This is the top shell of a hollow, egg-shaped hand knob, about 93 mm long and 56 across, on a hand-guided router. Coordinates are x outward from the machine's centre, y from its rear edge, z above the work. The handle below ends in an arched seam, straight along y, through (x, z) = (91, 24), (118, 55), (143, 85), (173, 53) and (186, 42), and the cap must continue its surface. At x = 91 the seam turns straight up to the surface. The handle stops 0.3 short of the seam all along. The handle offers four 7.8 mm bores with floors at (154, 92, 60), (166, 117, 52), (129, 82, 64) and (114, 87, 39). Tapping screws of 2.9 x 9.5 come up through 3 mm of handle there. A 12 mm push button with a nut 14 across flats sits at (135.5, 94.5, 95), tilted 12° toward the centre and the user. A person may lean on it with 200 N. Volume is 20 a year.

A free-form shell in small numbers is a job for PA12 powder printing; it is printed crown down and painted. The wall is 3 mm round the hollow; the tongue over the handle's stem, from x = 91 to about 110, is solid. The outside is one continuous surface with the handle.

Four posts reach down from the shell into the handle's bores. They are 7.2 mm at their ends, so 0.3 is free all round, and they both locate the cap and carry the hand. If all four share 200 N, they press with under 2 MPa. Each has a 2.3 mm pilot hole 8 deep; the screw enters 6.5, from below, so no head shows under the palm.

The crown is cut flat where the button sits, square to its tilted axis, so that its rim beds evenly. There the wall is thickened to 4 mm over a 22 mm circle, which gives the nut a flat seat inside. The button's hole is 12.2.

The part in build123d (millimetres):

```python
"""Left cap."""

import functools
import math
from build123d import *

WIDTH = 200
DEPTH = 197
BASE_TOP = 12
GRIP = Plane(origin=(-137, 92, 70), x_dir=(-0.52, 0.66, -0.55), z_dir=(-0.66, 0.1, 0.744))
KNOB_R, KNOB_CREST, KNOB_HEEL, KNOB_TIP, KNOB_TAPER, KNOB_WALL = 28, 9, 35, 58.5, 0.17, 3
STEM_ROWS = [(-100, -23.5, 13.5, -38, 1, 0, -0.1), (-90, -17.5, 14.5, -32, 5, 0, -0.1), (-80, -12.5, 15.5, -26.5, 7.5, 0, -0.12),
             (-70, -9, 16.5, -21, 9, 0, -0.15), (-60, -7, 17.5, -16.5, 9.5, 0, -0.18), (-50, -7.5, 19, -14, 10, 0, -0.2),
             (-41, -9.5, 21.5, -13.5, 11, 0.03, -0.2), (-33, -12.5, 27, -14.5, 12.5, 0.1, -0.18),
             (-27.5, -15, 34, -16.5, 15, 0.17, -0.12), (-23, -17.5, 44, -18.5, 18, 0.2, -0.06)]
CAP_SEAM = [(-91, 24), (-103, 31), (-112, 42), (-118, 55), (-122.5, 72), (-130, 82), (-143, 85), (-154, 81.5), (-163, 70), (-173, 53), (-186, 42)]
KNOB_SCREWS = [(-154, 92, 60), (-166, 117, 52), (-129, 82, 64), (-114, 87, 39)]  # x, y and the height at which cap and handle meet
BUTTON = Plane(origin=(-135.5, 94.5, 95), x_dir=(0.98, 0, -0.12), z_dir=(0.12, 0.17, 0.98))
BUTTON_SEAT = 4
STEM_WIRE = [(-127, 95, 58), (-115, 95, 38), (-103, 93, 25), (-94.7, 92, 17), (-93.5, 92, 8)]
FOOT_END, FOOT_X, FOOT_Y, FOOT_SEAT = 76, 84, 92, 7.5
FOOT_BOLTS = [(FOOT_X, FOOT_Y - 5.5), (FOOT_X, FOOT_Y + 5.5)]
FOOT_KEY, NUT_PLATE, NUT_PLATE_Z, PRINT_PLAY = (10, 26, 1.5), (11, 20, 4), 15.5, 0.2  # a key under each foot, and a steel plate in it
CLEAR = {2: 2.4, 2.5: 2.9, 3: 3.4, 4: 4.5, 5: 5.5}
UP, DOWN = (Align.CENTER, Align.CENTER, Align.MIN), (Align.CENTER, Align.CENTER, Align.MAX)


def block(x0, x1, y0, y1, z0, z1, mode=Mode.ADD):
    with Locations(((x0 + x1) / 2, (y0 + y1) / 2, (z0 + z1) / 2)):
        Box(abs(x1 - x0), abs(y1 - y0), abs(z1 - z0), mode=mode)


def layer(sketch, z0, z1, mode=Mode.ADD, plane=Plane.XY):
    extrude(plane.offset(z0) * sketch, amount=z1 - z0, dir=plane.z_dir, mode=mode)


FACES = {"+z": lambda p, z: Pos(p[0], p[1], z), "-z": lambda p, z: Pos(p[0], p[1], z) * Rot(180, 0, 0),
         "+y": lambda p, y: Pos(p[0], y, p[1]) * Rot(-90, 0, 0), "-y": lambda p, y: Pos(p[0], y, p[1]) * Rot(90, 0, 0),
         "+x": lambda p, x: Pos(x, p[0], p[1]) * Rot(0, 90, 0), "-x": lambda p, x: Pos(x, p[0], p[1]) * Rot(0, -90, 0)}


def on(face, level, points, frame=Location()):
    """Places on a face that looks the given way, each with its z pointing out of the face."""
    return [frame * FACES[face](p, level) for p in points]


def boss(places, d, height, mode=Mode.ADD):
    with Locations(*places):
        Cylinder(d / 2, height, align=UP, mode=mode)


def hole(places, d, depth, mouth=0.0):
    """Holes from a face inward; mouth is the width of a 45 degree lead-in."""
    with Locations(*places):
        Cylinder(d / 2, depth, align=DOWN, mode=Mode.SUBTRACT)
        if mouth:
            Cone(d / 2, d / 2 + mouth, mouth, align=DOWN, mode=Mode.SUBTRACT)


def rounded(width, depth, radius, x=0, y=0):
    with BuildSketch(mode=Mode.PRIVATE) as s:
        with Locations((x, y)):
            RectangleRounded(width, depth, radius)
    return s.sketch


def oval(height, heel, tip, near, far, taper, lean):
    points = []
    for k in range(16):
        a = k * math.pi / 8
        across = (far - near) / 2 * math.sin(a) * (1 - taper * math.cos(a))
        points.append(GRIP.from_local_coords(((heel + tip) / 2 + (tip - heel) / 2 * math.cos(a) + lean * across, (near + far) / 2 + across, height)))
    return Wire([Edge.make_spline(points, periodic=True, parameters=list(range(17)))])


def knob_rows(inset, latitudes):
    rows, r = [], KNOB_R - inset
    for a in map(math.radians, latitudes):
        f = math.cos(a)
        rows.append((r * math.sin(a), KNOB_CREST - (KNOB_HEEL - inset) * f ** 0.7, KNOB_CREST + (KNOB_TIP - inset) * f ** 0.9, -r * f, r * f, KNOB_TAPER, 0))
    return rows


@functools.cache
def grip_shell():
    """The right handle and its cap as one hollow body."""
    with BuildPart() as room:
        add(Solid.make_loft([oval(*row) for row in knob_rows(KNOB_WALL, range(-72, 73, 16))]))
        for x, y, z in KNOB_SCREWS[:3]:
            boss(on("+z", z, [(x, y)]), 7, 50, Mode.SUBTRACT)
            hole(on("+z", z + 3, [(x, y)]), 10.5, 50)
        boss([BUTTON.offset(-BUTTON_SEAT).location], 22, 10, Mode.SUBTRACT)
    with BuildPart() as p:
        add(Solid.make_loft([oval(*row) for row in STEM_ROWS + knob_rows(0, range(-38, 90, 14))]))
        block(-WIDTH, -FOOT_END, 0, DEPTH, BASE_TOP, 120, Mode.INTERSECT)
        add(room.part, mode=Mode.SUBTRACT)
        way = Edge.make_spline([Vector(point) for point in STEM_WIRE])
        add(Solid.sweep(Face(Wire.make_circle(2.5, Plane(way @ 0, z_dir=way % 0))), Wire([way])), mode=Mode.SUBTRACT)
        boss([BUTTON.location], 40, 10, Mode.SUBTRACT)
        hole([BUTTON.location], 12.2, BUTTON_SEAT + 1)
        for x, y, z in KNOB_SCREWS:
            hole(on("+z", z - 3, [(x, y)]), 7, 50)
            hole(on("+z", z, [(x, y)]), 3.2, 3)
            hole(on("-z", z, [(x, y)]), 2.3, 8)
        # The key takes shear and twist; the bolts pass through the foot into the nut plate, which slides in from the inner end
        layer(rounded(*FOOT_KEY[:2], 3, -FOOT_X, FOOT_Y), BASE_TOP - FOOT_KEY[2], BASE_TOP)
        block(-FOOT_END, -FOOT_X - NUT_PLATE[0] / 2, FOOT_Y - NUT_PLATE[1] / 2 - PRINT_PLAY, FOOT_Y + NUT_PLATE[1] / 2 + PRINT_PLAY, NUT_PLATE_Z, NUT_PLATE_Z + NUT_PLATE[2] + PRINT_PLAY, Mode.SUBTRACT)
        hole(on("-z", FOOT_SEAT, [(-x, y) for x, y in FOOT_BOLTS]), CLEAR[4], 13.5)
    return p.part


def cap_room(grow):
    """All that lies above the seam, and round the cap's four posts."""
    seam = [(x - grow, z - grow / 2) if x > -140 else (x + grow / 2, z - grow) for x, z in CAP_SEAM]
    with BuildPart() as p:
        with BuildSketch(Plane.XZ):
            with BuildLine():
                Spline(*seam)
                Polyline(seam[-1], (seam[-1][0], 120), (seam[0][0] + 2 * grow, 120), (seam[0][0] + 2 * grow, seam[0][1]), *seam[:bool(grow)])
            make_face()
        extrude(amount=-DEPTH)
        for x, y, z in KNOB_SCREWS:
            boss(on("+z", z, [(x, y)]), 7.2 + 2 * grow, 50)
    return p.part


@functools.cache
def make_right_cap():
    with BuildPart() as p:
        add(grip_shell())
        add(cap_room(0), mode=Mode.INTERSECT)
    return p.part


with BuildPart() as p:
    add(make_right_cap())
    mirror(about=Plane.YZ, mode=Mode.REPLACE)

result = p.part
```
